- Carries a spraying robot's wrist, its three drive shafts and a 30 mm hose bundle on the axis. 300 a year.
- Datum: wrist centre; z back along the axis, s toward the upper arm, u up (mm).
- Elbow face, z 767: M6 screws at (s,u) (−90,36) (−91,14) (−90,−40) (−85,−62) (34,±84) (77,±54) (94,±21); fixed 6 mm dowels (56,±72).
- Wrist bearing: 150 outside, z 56–72. Clamp ring: twelve M4 on 165, one 18° from straight down toward s; face z 67.
- Wheels 122.5, 100, 85 across at z 75–87, 94–104, 111–121. Their pinions: (−28.7,−64.5) (−16.5,57.7) (−53.6,−3.3), each in needle bearings 24 × 16 behind its teeth and 21 × 14 from z 147.
- Shaft seal: 62 outside, to z 134.
- Other seals: a gasket in the elbow face, 1 mm when squeezed; a 2 mm O-ring in the drum's face, under the clamp ring; a 3 mm cover on a 2.4 mm gasket in the flange's window.
- Hatch for the couplings: z 194, s −86, M5 at 68 × 116.
- Grease ports M10x1: z 91, top and bottom.
- Bending at the elbow: 280 N m at rest.

Hoses want the axis, and so do the shafts. I give the axis to the hoses: an open channel 39 mm deep runs along the side toward the upper arm, with ten bosses for clips. The shafts run in the closed crescent beside it.

That hollow shape calls for a cored casting, in A356 for low weight. Walls are 6 mm, but 4.6 where the room widens round the lowest shaft's coupling, and 5.4 in the drum outside that shaft's pinion, down to 3.9 just behind its teeth. The flange at the elbow is 12 mm thick under its screw heads, and gussets stiffen both ends.

The front is a solid drum. Its rooms step down from 142 to 104 and 88 mm, so each wheel has its own floor and each pinion's front bearing sits close behind the teeth. The needle cups press into bores 0.03 mm under size, all cut from the front.

The wrist bearing's seat is 150.03 mm. The dowel holes are 6.03 mm, for the arm to slide onto its pins, and a threaded hole lets a screw force it off. The pins may measure 6.012 mm, so the holes' spacing of 144 mm must match the elbow's within 0.018 mm. As drawn that isn't sure: each casting has its pair reamed in one set-up, but a zone of 0.025 mm lets the second hole lie 0.0125 mm off in each, so the spacings may differ by 0.025 mm. One of the arm's two holes must become a slot, still 6.03 mm wide but 6.13 mm long in the direction of the other. A 56 × 92 mm opening inside the hatch's screws gives access to the couplings.

The part in CadQuery (millimetres):

```python
"""Forearm. The origin is where its long axis, J4, meets the elbow joint's axis, J3.

x is the brief's z less 1005, y is its s and z its u. J5 and J6 are the wrist's next two axes.
"""

import math
import cadquery as cq

FOREARM_LENGTH = 1005  # J3 to the crossing of J4 and J5
DRAFT = 1.5  # sand castings
PITCH = {3: 0.5, 4: 0.7, 5: 0.8, 6: 1, 8: 1.25, 10: 1.5, 12: 1.75}
PLUG_D = 10
PLUG_PITCH = 1
PLUG_LENGTH = 8
FINE = 0.03  # on the seat of a crossed roller bearing, H7
CUP_FIT, CUP_LEAD = 0.03, 0.4  # off the seat of a needle bearing's cup in aluminium, R6; the width of its 30 degree lead-in
CLAMP_GAP = 0.3  # stays open between two pieces that clamp a race, whatever its width
DOWEL_SLIP = 0.03  # on the forearm's dowel holes, which are cut with an oversize reamer
LEAD = 0.5  # lead-in chamfer
GASKET = 1
COVER_SHEET = 3
ELBOW_FRONT = -238
FLANGE_THICK, FLANGE_OUTLINE = 12, (-98, 106, -94, 94, 52, 91)  # y from, to, z from, to, corner radii
FLANGE_SCREWS = [(-90, 36), (-91, 14), (-90, -40), (-85, -62), *((y, s * z) for s in (-1, 1) for y, z in ((34, 84), (77, 54), (94, 21)))]
FLANGE_DOWELS = [(56, 72), (56, -72)]
FLANGE_JACK, FLANGE_BLEND = (96, 0), 9  # the thread that forces the flange off its dowels
FOREARM_ROWS = [(-873, 85, 86, 80), (-775, 83, 87, 60), (-246, 82, 92, 56)]  # x, depth, half height, corner radius
FOREARM_FLAT, FOREARM_WALL, CHANNEL = 8, 6, 31
FOREARM_BOSSES, BOSS_Z, BOSS_TOP = [-410 - 72 * k for k in range(5)], 56, 18
GUSSET_Z = 62
HATCH, HATCH_X, HATCH_Y, HATCH_SCREWS, HATCH_WINDOW = (90, 138), -811, 86, (68, 116), (56, 92)
PORT = [(23, 0, 5), (79, -46, 7), (79, 46, 7)]  # the flange's window: y, z, radius
PORT_LEDGE, PORT_GASKET = 4.5, (2.4, 3)  # the rebate for its cover; that cover's gasket: squeezed, as cut
FLANGE_RECESS = [(-83, -91, 57), (12, -91, 8), (89.5, -39.5, 8), (89.5, 39.5, 8), (12, 91, 8), (-83, 91, 57)]  # for the flange's gasket
DRUM_D, DRUM_COLLAR, DRUM_Z, DRUM_PLUG_R, BLOCK_END = 174, 177, (67, 91, 135), 91, 165
J4_RING = dict(circle=165, count=12, turn=3, bearing=(120, 150, 16), bearing_z=56)
RING_GROOVE = (2.5, 1.6)  # the room of an O-ring round a race: width, height between the faces
J4_GROOVE = (77.75, 14.75, 8)
SPUR_MODULE = 1.25
J4_TRAIN = dict(wheel=96, pinion=17, angle=-24, room=142, pinion_room=25, floor=93)
J5_TRAIN = dict(wheel=78, pinion=18, angle=-164, room=104, pinion_room=26.5, floor=106)
J6_TRAIN = dict(wheel=66, pinion=20, angle=-86.5, room=88, pinion_room=29, floor=125)
TRAINS = (J4_TRAIN, J5_TRAIN, J6_TRAIN)
PINION_BEARING = (18, 24, 16)  # HK 1816 is rated 11 kN, and carries 2 at the most under the motors' rated torque
REAR_BEARING, REAR_BEARING_Z = (15, 21, 14), 147  # HK 1514-RS passes through the front one's seat
DRUM_SEAL, DRUM_SEAL_Z = (45, 62, 7), 134
SHAFT_WAY = 28
COUPLING_LENGTH = 57


def sin(a):
    return math.sin(math.radians(a))


def cos(a):
    return math.cos(math.radians(a))


def tan(a):
    return math.tan(math.radians(a))


def around(circle, angles):
    """Points on a pitch circle, at these angles."""
    return [(circle / 2 * cos(a), circle / 2 * sin(a)) for a in angles]


def grid(w, h, x=0, y=0):
    return [(x + i * w / 2, y + j * h / 2) for i, j in ((-1, -1), (1, -1), (1, 1), (-1, 1))]


def level(z, on):
    return cq.Plane(on.origin + on.zDir * z, on.xDir, on.zDir)


def under(z, on):
    """The same level, looking the other way: x stays, y turns round."""
    return cq.Plane(on.origin + on.zDir * z, on.xDir, on.zDir * -1)


def flipped(points):
    return [(x, -y) for x, y in points]


def toward_y(y, way=1):
    """A face that looks along y. Its x is the product's; its y is z if it looks to -y, else -z."""
    return cq.Plane((0, y, 0), (1, 0, 0), (0, way, 0))


def toward_x(x, way=1):
    """A face that looks along x. Its x is the product's y; its y is z if it looks to +x, else -z."""
    return cq.Plane((x, 0, 0), (0, 1, 0), (way, 0, 0))


def shaft_at(train):
    return around(SPUR_MODULE * (train["wheel"] + train["pinion"]), [train["angle"]])[0]


def ring_points(ring):
    return around(ring["circle"], [ring["turn"] + (k + 0.5) * 360 / ring["count"] for k in range(ring["count"])])


J4_AXIS = cq.Plane((-FOREARM_LENGTH, 0, 0), (0, 0, -1), (1, 0, 0))  # in the forearm; z runs back toward the elbow


def turned(profile):
    """A turned solid, from its section as (diameter, z)."""
    section = cq.Workplane("XZ").polyline([(d / 2, z) for d, z in profile]).close()
    return section.revolve(360, (0, 0, 0), (0, 1, 0)).solids().val()


def placed(face, at, profile):
    """The same turned solid at each of these points of a face."""
    tool = turned(profile)
    return [tool.moved(cq.Location(face) * cq.Location(cq.Vector(x, y, 0))) for x, y in at]


def bore(face, at, d, depth):
    return placed(face, at, [(0, 0.1), (d, 0.1), (d, -depth), (0, -depth)])


def seat(face, at, d, depth):
    return placed(face, at, [(0, 0.1), (d + 2 * LEAD + 0.2, 0.1), (d, -LEAD), (d, -depth), (0, -depth)])


def cup_seat(face, at, d, depth):
    wide = d + 2 * CUP_LEAD
    return placed(face, at, [(0, 0.1), (wide, 0.1), (wide, 0), (d, -CUP_LEAD / tan(30)), (d, -depth), (0, -depth)])


def blind(face, at, d, depth, core, deep):
    """A finished hole, and the deeper core that is drilled for it."""
    return placed(face, at, [(0, 0.1), (d, 0.1), (d, -depth), (core, -depth), (core, -deep), (0, -deep - 0.3 * core)])


def reamed(face, at, d, depth):
    return blind(face, at, d, depth, round(d - 0.2, 1), depth + 1)


def tapped(face, at, d, depth, pitch=None):
    pitch = pitch or PITCH[d]
    return blind(face, at, d, depth, round(d - pitch, 1), depth + 2.5 * pitch)


def greased(face, at, depth):
    """A plug's thread, and the way that leads on from it."""
    return tapped(face, at, PLUG_D, PLUG_LENGTH + 1, PLUG_PITCH) + bore(face, at, 6, depth)


def rounded(points, inset=0):
    """A closed outline through (x, y, corner radius), counter-clockwise, moved in by inset."""
    ends, arcs = [], []
    for k, (x, y, r) in enumerate(points):
        p = cq.Vector(x, y)
        a, b = ((cq.Vector(*points[i % len(points)][:2]) - p).normalized() for i in (k - 1, k + 1))
        half, middle, convex = math.degrees(a.getAngle(b)) / 2, (a + b).normalized(), math.copysign(1, b.cross(a).z)
        p, r = p + middle * (convex * inset / sin(half)), max(r - convex * inset, 1) if r else 0
        ends.append((p + a * (r / tan(half)), p + b * (r / tan(half))))
        arcs.append([cq.Edge.makeThreePointArc(ends[-1][0], p + middle * (r / sin(half) - r), ends[-1][1])] if r else [])
    return cq.Wire.assembleEdges([e for k, arc in enumerate(arcs) for e in (*arc, cq.Edge.makeLine(ends[k][1], ends[(k + 1) % len(ends)][0]))])


def oblong(w, h, r, x=0, y=0):
    return [(*p, r) for p in grid(w, h, x, y)]


def lofted(sections, ruled=False):
    return cq.Solid.makeLoft([wire.moved(cq.Location(on)) for on, wire in sections], ruled)


def slab(face, depth, outline, *inner):
    """What an outline on a face sweeps along the face's normal."""
    outline, *inner = [wire.moved(cq.Location(face)) for wire in (outline, *inner)]
    return cq.Solid.extrudeLinear(cq.Face.makeFromWires(outline, inner), face.zDir * depth)


def boss(face, outline, depth, draft=3):
    """A cast pad whose top lies in the face; it widens by its draft toward its root."""
    return lofted([(face, rounded(outline)), (level(-depth, face), rounded(outline, -depth * tan(draft)))], True)


def stud(face, at, d, depth, draft=3):
    """A round cast boss."""
    return placed(face, [at], [(0, 0), (d, 0), (d + 2 * depth * tan(draft), -depth), (0, -depth)])[0]


def blended(body, radius, *bosses):
    """The body with these bosses, and a fillet round the foot of each."""
    whole = body.fuse(*bosses).Solids()[0]
    old = cq.Compound.makeCompound([e for shape in (body, *bosses) for e in shape.Edges()])
    foot = [e for e in whole.Edges() if cq.Vertex.makeVertex(*e.positionAt(0.5).toTuple()).distance(old) > 0.01]
    return whole.fillet(radius, foot)


def behind(solid, *faces):
    """What lies behind each of these planes."""
    for face in faces:
        solid = solid.cut(cq.Workplane(face).box(4000, 4000, 2000, centered=(True, True, False)).val()).Solids()[0]
    return solid


def nose_outline(y0, y1, z0, z1, near, far):
    """Across the forearm's root: nearly flat on the hatch's side, round on the upper arm's; every side leans by the draft."""
    k = tan(DRAFT)
    return rounded([(y0, 0, 0), (y0 - k * z0, z0 - k * y0, near), (0, z0, 0), (y1 + k * z0, z0 + k * y1, far), (y1, 0, 0), (y1 - k * z1, z1 - k * y1, far), (0, z1, 0), (y0 + k * z1, z1 + k * y0, near)])


HATCH_FACE = cq.Plane((HATCH_X, -HATCH_Y, 0), (1, 0, 0), (0, -1, 0))
FLANGE_FACE, FLANGE_SEAT = toward_x(ELBOW_FRONT), toward_x(ELBOW_FRONT - FLANGE_THICK, -1)
DRUM_FLOOR = J6_TRAIN["floor"]
DRUM_FACE, DRUM_FLOOR_FACE = under(DRUM_Z[0], J4_AXIS), under(DRUM_FLOOR, J4_AXIS)
DRUM_PLUG_FACES = [cq.Plane((DRUM_Z[1] - FOREARM_LENGTH, 0, s * DRUM_PLUG_R), (1, 0, 0), (0, 0, s)) for s in (-1, 1)]
J4_SEAT_DEPTH = J4_RING["bearing_z"] + J4_RING["bearing"][2] - DRUM_Z[0]
RECESS_FLOOR, PORT_FLOOR = toward_x(ELBOW_FRONT - GASKET), toward_x(ELBOW_FRONT - COVER_SHEET - PORT_GASKET[0])


def pinion_bore(train):
    """Each cup goes in from the front, over a lead-in and against a shoulder."""
    floor, at = train["floor"], flipped([shaft_at(train)])
    shoulder, (journal, cup, width) = floor + PINION_BEARING[2], REAR_BEARING
    steps = ((bore, floor, BLOCK_END + 1, journal + 2), (cup_seat, floor, shoulder, PINION_BEARING[1] - CUP_FIT),
             (bore, shoulder, REAR_BEARING_Z - 1, cup + 1), (cup_seat, REAR_BEARING_Z - 1, REAR_BEARING_Z + width, cup - CUP_FIT))
    return [tool for kind, start, end, d in steps for tool in kind(under(start, J4_AXIS), at, d, end - start)]


def forearm_holes():
    holes = []
    for t, top in zip(TRAINS, (DRUM_Z[0], J4_TRAIN["floor"], J5_TRAIN["floor"])):
        holes += bore(under(top, J4_AXIS), [(0, 0)], t["room"], t["floor"] - top)
    holes += bore(DRUM_FLOOR_FACE, [(0, 0)], DRUM_SEAL[0] + 5, 14)  # hose way
    holes += seat(DRUM_FLOOR_FACE, [(0, 0)], DRUM_SEAL[1], DRUM_SEAL_Z - DRUM_FLOOR)
    holes += seat(DRUM_FACE, [(0, 0)], J4_RING["bearing"][1] + FINE, J4_SEAT_DEPTH)
    for t in TRAINS:
        holes += bore(DRUM_FACE, flipped([shaft_at(t)]), t["pinion_room"], t["floor"] - DRUM_Z[0])
    for t in TRAINS:
        holes += pinion_bore(t)
    holes += bore(FLANGE_FACE, FLANGE_SCREWS, 7, FLANGE_THICK + 4)
    holes += reamed(FLANGE_FACE, FLANGE_DOWELS, 6 + DOWEL_SLIP, 7)
    holes += tapped(HATCH_FACE, grid(*HATCH_SCREWS), 5, 9.5)
    holes += tapped(DRUM_FACE, flipped(ring_points(J4_RING)), 4, 10)
    for face in DRUM_PLUG_FACES:
        holes += greased(face, [(0, 0)], DRUM_PLUG_R - J5_TRAIN["room"] / 2 + 1)
    holes += tapped(toward_y(BOSS_TOP), [(x, z) for x in FOREARM_BOSSES for z in (-BOSS_Z, BOSS_Z)], 6, 9.5)  # hose clips
    holes += bore(level(5, FLANGE_SEAT), flipped(FLANGE_SCREWS), 10.6, 5)  # spot faces
    holes += bore(FLANGE_FACE, [FLANGE_JACK], 6, FLANGE_THICK + 3)  # forcing screw
    return cq.Workplane().newObject(holes)


def forearm_beam(wall):
    """A D with its flat side toward the upper arm, less the open channel for the paint hoses."""
    k, sections = tan(DRAFT), []
    for x, depth, h, r in FOREARM_ROWS:
        if wall:
            flat = [(FOREARM_FLAT, -h, 10), (FOREARM_FLAT, h, 10)]
        else:
            flat = [(0, -h, 0), (FOREARM_FLAT, 1 - h, 7), (FOREARM_FLAT, h - 1, 7), (0, h, 0)]
        sections.append((toward_x(x), rounded([(-depth, k * depth - h, r), *flat, (-depth, h - k * depth, r)], wall)))
    return lofted(sections, True).cut(forearm_channel(wall))


def forearm_channel(wall):
    if wall:
        mouth = [(30, -CHANNEL - 8, 0), (30, CHANNEL + 8, 0)]
    else:
        mouth = [(FOREARM_FLAT + 0.5, -CHANNEL - 3, 7), (FOREARM_FLAT + 1, -60, 0), (60, -60, 0), (60, 60, 0), (FOREARM_FLAT + 1, 60, 0), (FOREARM_FLAT + 0.5, CHANNEL + 3, 7)]
    outline = rounded([(-CHANNEL, 6 - CHANNEL, 27), *mouth, (-CHANNEL, CHANNEL - 6, 27)], -wall)
    return lofted([(toward_x(x), outline) for x in (-FOREARM_LENGTH, 0)], True)


def gusset(root, length, height, z):
    """A rib from an end flange down to the flat, thinner toward its crest."""
    rib = lofted([(toward_y(y, -1), rounded(oblong(abs(length) * f + 10, t, t / 2 - 0.5, root + length * f / 2, z))) for y, f, t in ((FOREARM_FLAT - 2, 1, 12), (height, 0.03, 7))], True)
    return blended(boss(toward_y(FOREARM_FLAT - 0.1), oblong(abs(length) + 50, 24, 0, root + length / 2 + math.copysign(14, length), -z), 3, 0), 4, rib)


def flange_cove():
    """The blend round the beam's root."""
    _, depth, h, r = FOREARM_ROWS[-1]
    half = [(-depth, depth * tan(DRAFT) - h, r), (FOREARM_FLAT, 1 - h, 7), (FOREARM_FLAT, -CHANNEL - 3, 7), (-CHANNEL, 6 - CHANNEL, 27)]
    outline = half + [(y, -z, radius) for y, z, radius in half[::-1]]
    return lofted([(toward_x(ELBOW_FRONT - FLANGE_THICK - 0.5 - FLANGE_BLEND * (1 - cos(a))), rounded(outline, 0.5 - FLANGE_BLEND * (1 - sin(a)))) for a in (10, 35, 60, 85)])


def forearm_skin():
    z0, z1, z2 = DRUM_Z
    beam = blended(forearm_beam(0), 3, *(stud(toward_y(BOSS_TOP), (x, z), 15, 12, 14) for x in FOREARM_BOSSES for z in (-BOSS_Z, BOSS_Z)))
    flange = lofted([(toward_x(x), nose_outline(*FLANGE_OUTLINE)) for x in (ELBOW_FRONT, ELBOW_FRONT - 30)], True)
    plate = behind(boss(toward_x(ELBOW_FRONT + 1), oblong(300, 300, 0), 30, 0), *(cq.Plane((ELBOW_FRONT - FLANGE_THICK - 3.5, 0, 0), normal=(-1, s * tan(DRAFT), 0)) for s in (-1, 1)))
    drum = placed(J4_AXIS, [(0, 0)], [(0, z0), (DRUM_COLLAR, z0), (DRUM_COLLAR, z1), (DRUM_D, z1 + 2), (DRUM_D, z2 + 10), (0, z2 + 10)])[0]
    skin = (
        cq.Workplane(obj=beam)
        .union(cq.Workplane(obj=plate).union(flange_cove()).intersect(cq.Workplane(obj=flange)))
        .union(behind(drum, *(cq.Plane((z2 + 2 - FOREARM_LENGTH, 0, 0), normal=(1, s * tan(DRAFT), 0)) for s in (-1, 1))))
        .union(boss(HATCH_FACE, oblong(HATCH[0] + 2, HATCH[1] + 2, 12), 50))
    )
    for s in (-1, 1):
        skin = skin.union(gusset(ELBOW_FRONT - FLANGE_THICK, -125, 62, s * GUSSET_Z))
        skin = skin.union(gusset(z2 - FOREARM_LENGTH, 85, 52, s * (GUSSET_Z - 6)))
    for face in DRUM_PLUG_FACES:
        skin = skin.union(stud(face, (0, 0), 22, 7, 20))
    return skin


def forearm_room():
    room = cq.Workplane(obj=behind(forearm_beam(FOREARM_WALL), under(BLOCK_END, J4_AXIS)))
    return (
        room.union(cq.Solid.extrudeLinear(room.faces(">X").val(), cq.Vector(40, 0, 0)))
        .union(boss(level(20, HATCH_FACE), oblong(*HATCH_WINDOW, 12), 52, 0))
        .union(stud(under(BLOCK_END, J4_AXIS), flipped([shaft_at(J4_TRAIN)])[0], SHAFT_WAY, 2 * COUPLING_LENGTH, 0))  # room round the J4 line's coupling
    )


def j4_groove_line(out=0):
    """In the drum's face, between the bearing's seat and the ring's screws."""
    (radius, swerve, bend), pinion = J4_GROOVE, cq.Vector(math.hypot(*shaft_at(J4_TRAIN)), 0)
    along = (pinion.x**2 + (radius + bend) ** 2 - (swerve + bend) ** 2) / 2 / pinion.x
    centre = cq.Vector(along, math.sqrt((radius + bend) ** 2 - along**2))
    a, c = centre.normalized() * (radius + out), pinion + (centre - pinion).normalized() * (swerve + out)
    left = [(p.x, p.y) for p in (a, centre + ((a + c) * 0.5 - centre).normalized() * (bend - out), c)]
    right = flipped(left)
    line = (
        cq.Workplane("XY")
        .moveTo(*right[0])
        .threePointArc((-radius - out, 0), left[0])
        .threePointArc(left[1], left[2])
        .threePointArc((pinion.x + swerve + out, 0), right[2])
        .threePointArc(right[1], right[0])
        .wire()
    )
    return line.val().rotate(cq.Vector(0, 0, 0), cq.Vector(0, 0, 1), J4_TRAIN["angle"])


result = (
    forearm_skin()
    .cut(forearm_room())
    .cut(slab(RECESS_FLOOR, GASKET, rounded(FLANGE_RECESS)))
    .cut(slab(PORT_FLOOR, FLANGE_THICK, rounded(PORT, -PORT_LEDGE)))
    .cut(slab(RECESS_FLOOR, -FLANGE_THICK - 3, rounded(PORT)))
    .cut(slab(level(DRUM_Z[0], J4_AXIS), RING_GROOVE[1] - CLAMP_GAP, j4_groove_line(RING_GROOVE[0] / 2), j4_groove_line(-RING_GROOVE[0] / 2)))
    .cut(forearm_holes())
)
```
